Design the hinged lower end of a boat's folding camera mast. Its cable runs inside.

Datum: the pivot axis; z up the mast, y to its upper side.
- Deck fitting: lugs 18.2 mm apart with a 0.5 mm shim each side, reaching 32 mm from the pivot. Two 6 mm dowels end 4 mm each side of the middle. In both end positions the part rests on a floor 12 mm from the pivot; the floor's corners have 5.5 mm radii.
- Lock pin, 5 mm, across the part at y = -4.5, z = 24.
- Mast tube 18 × 1.5 mm, starting at z = 39, with a hole at z = 68 on its lower side for a 2.9 × 6.5 mm tapping screw.
- Cable 6 mm, entering between the dowels and sliding as the mast folds by 120°.
- A 60 N push at z = 430, square to the mast.
- Salt water; 60 a year.

Most of the part is round about the mast's axis, so it is turned from 6061-T6 bar, then forked and cross-drilled. A 24 mm body with a domed end rests on the floors at 12 mm in either position.

Flats bring it to 17 mm between the lugs and run to z = 33.5, just past their tips. A 10.4 mm slot forks the end and leaves the middle to the cable, which enters a 7 mm way through a coned mouth.

The way lies 2.7 mm off centre. That keeps 1.1 mm of metal between it and the lock pin's hole. It also leaves 6.6 mm on the lower side of the spigot, where the tapping screw bites.

The 14.8 mm spigot reaches 40 mm into the tube and is bonded there. At its root the push gives 60 × 0.391 = 23 N m and about 100 MPa, less than half of yield. Black anodising guards it against salt.

CAD program (build123d, mm):

```python
"""Knuckle. z runs up the mast from the pivot. The fork leaves the middle free for the cable."""

import math
from build123d import *

PIVOT_D = 6
PIN_D = 5
PIN_AT = (-4.5, 24)
PIN_PLAY = 0.1
MAST_WAY = 7
WAY_MOUTH = (10, 60)
KNUCKLE_D, KNUCKLE_W, KNUCKLE_END, KNUCKLE_BREAK, FLAT_END, SLOT_W, SLOT_END = 24, 17, 39, 0.5, 33.5, 10.4, 12
SPIGOT, WAY_OFFSET = (14.8, 40), 2.7  # the knuckle's spigot in the mast; the cable way passes beside the lock pin
LOCK_AT = (68, 392)
LOCK_PILOT = 2.3
UP = (0, 0, 1)
AFT = (0, -1, 0)
BASE, TOP = (Align.CENTER, Align.CENTER, Align.MIN), (Align.CENTER, Align.CENTER, Align.MAX)


def tan(degrees):
    return math.tan(math.radians(degrees))


def pierced_holes(*holes):
    """Groups of circles, each (diameter, places)."""
    with BuildSketch(mode=Mode.PRIVATE) as sketch:
        for diameter, places in holes:
            with Locations(*places):
                Circle(diameter / 2)
    return sketch.sketch


def edges_at(part, z):
    return [e for e in part.edges() if all(abs(e.position_at(t).Z - z) < 1e-3 for t in (0, 0.5, 1))]


def facing(point, way=UP):
    """A place whose z axis points that way."""
    return Plane(point, z_dir=way).location


with BuildPart() as knuckle:
    with BuildSketch(Plane.XZ):
        Circle(KNUCKLE_D / 2)
        Rectangle(KNUCKLE_D, KNUCKLE_END, align=(Align.CENTER, Align.MIN))
        Rectangle(SPIGOT[0], KNUCKLE_END + SPIGOT[1], align=(Align.CENTER, Align.MIN))
        split(bisect_by=Plane.YZ)
    revolve()
    chamfer([max(edges_at(knuckle.part, z), key=lambda edge: edge.radius) for z in (KNUCKLE_END, KNUCKLE_END + SPIGOT[1])], KNUCKLE_BREAK)
    with Locations((0, WAY_OFFSET, SLOT_END)):
        Cylinder(MAST_WAY / 2, 2 * sum(SPIGOT), align=BASE, mode=Mode.SUBTRACT)
        Cone(WAY_MOUTH[0] / 2, MAST_WAY / 2, (WAY_MOUTH[0] - MAST_WAY) / 2 / tan(WAY_MOUTH[1] / 2), align=BASE, mode=Mode.SUBTRACT)
        Box(SLOT_W, 2 * KNUCKLE_D, 2 * KNUCKLE_D, align=TOP, mode=Mode.SUBTRACT)
    with Locations(*[(side * (KNUCKLE_W + KNUCKLE_D) / 2, 0, FLAT_END) for side in (-1, 1)]):
        Box(KNUCKLE_D, 2 * KNUCKLE_D, 2 * KNUCKLE_D, align=TOP, mode=Mode.SUBTRACT)
    extrude(Plane.YZ * pierced_holes((PIVOT_D + PIN_PLAY, [(0, 0)]), (PIN_D + PIN_PLAY, [PIN_AT])), amount=KNUCKLE_D, both=True, mode=Mode.SUBTRACT)
    with Locations(facing((0, -SPIGOT[0] / 2, LOCK_AT[0]), AFT)):
        Hole(LOCK_PILOT / 2, depth=SPIGOT[0] / 2)

result = knuckle.part
```
